When a drone's arm latch is closed, its hand lever lies over a threaded rod 6 mm across. Vibration must not lift the lever, but a hand should: about 5 N at the tail, 126 mm from the lever's pivot. The part sits inside the lever's channel, 14.4 mm wide, on a flat roof with an M3 thread 54 mm from the pivot. The rod's axis passes 9.4 mm below that roof, and a fixed sleeve lies 18.5 mm below it. The rod turns about a pin on that sleeve, 34 mm along from the lever's pivot, and a cross pin joins it to the lever at 104 mm. It works at every fold, in rain and frost; 240 a year.

The rod rises with the lever: for each radian that the lever turns, the rod moves 104 x 20 / 70 = 29.7 mm at the clip and the lever 54 mm. The clip thus works on an arm of only 24.3 mm, and 5 N at the tail means 5 x 126 / 24.3 = 26 N at the rod. A small spring clip that straddles the rod can give that without a separate release.

It is a strip of 301 spring steel, 12 mm wide and 0.5 mm thick, bent into two legs that close to a gap of about 4.3 mm at the waist, nearly 13 mm below the roof. The rod spreads each leg by 0.85 mm as it passes and then rests above the waist. Over a leg 13.3 mm long that bends the root to about 700 MPa, so the strip must be bought hard. Each leg then presses on the rod with about 26 N and leans about 12 degrees, so the rod leaves at about 2 x 26 x (0.2 + friction): 26 N at a friction of 0.3, but only 21 N at 0.2, which is 4 N at the tail. The snap force depends on friction and is to be tested; if the tail holds less than 5 N, the strip must be made 16 mm wide, which adds a third to the force at the same stress.

Below the waist the legs flare to a mouth wider than the rod, which guides it in. They end 16 mm down, clear of the sleeve. One M3 screw through a 3.4 mm hole holds it.

The blank is laser-cut, then bent round a small former.

The model, in FreeCAD:

```python
"""Latch catch."""

import math
import FreeCAD as App
import Part
from FreeCAD import Vector

X = Vector(1, 0, 0)
Z = Vector(0, 0, 1)
CLEAR = {3: 3.4, 4: 4.5, 5: 5.5, 6: 6.6, 8: 9}
CATCH_W = 12
CATCH_T = 0.5
CATCH_R = 2
CATCH_LEG = [(5.9, -CATCH_T / 2), (2.2, -13), (4.2, -16)]  # root, waist and lead-in of a leg


def bent_strip(half_line, thickness, radius):
    """Section of a symmetric strip, bent along the middle line given for its right half."""
    line = half_line + [(-y, z) for y, z in reversed(half_line)]
    points = [Vector(0, y, z) for y, z in line]
    r = radius + thickness / 2

    # points and directions along the middle line: its ends, and start, middle and end of each bend
    stations = [(points[0], (points[1] - points[0]).normalize())]
    for a, b, c in zip(points, points[1:], points[2:]):
        u = (b - a).normalize()
        v = (c - b).normalize()
        inward = (v - u).normalize()
        half_turn = u.getAngle(v) / 2
        setback = r * math.tan(half_turn)
        stations += [
            (b - u * setback, u),
            (b + inward * (r / math.cos(half_turn) - r), (u + v).normalize()),
            (b + v * setback, v),
        ]
    stations.append((points[-1], (points[-1] - points[-2]).normalize()))

    left = [p + X.cross(d) * (thickness / 2) for p, d in stations]
    right = [p - X.cross(d) * (thickness / 2) for p, d in stations]
    edges = [Part.LineSegment(left[i], right[i]).toShape() for i in (0, -1)]
    for side in (left, right):
        for i in range(0, len(side) - 1, 3):
            edges.append(Part.LineSegment(side[i], side[i + 1]).toShape())
        for i in range(1, len(side) - 3, 3):
            edges.append(Part.Arc(side[i], side[i + 1], side[i + 2]).toShape())
    return Part.Face(Part.Wire(Part.sortEdges(edges)[0]))


section = bent_strip(CATCH_LEG[::-1], CATCH_T, CATCH_R)
catch = section.translated(X * (-CATCH_W / 2)).extrude(X * CATCH_W)
catch = catch.cut(Part.makeCylinder(CLEAR[3] / 2, CATCH_T, Vector(0, 0, 0), Z * -1))

result = catch
Part.show(result)
```
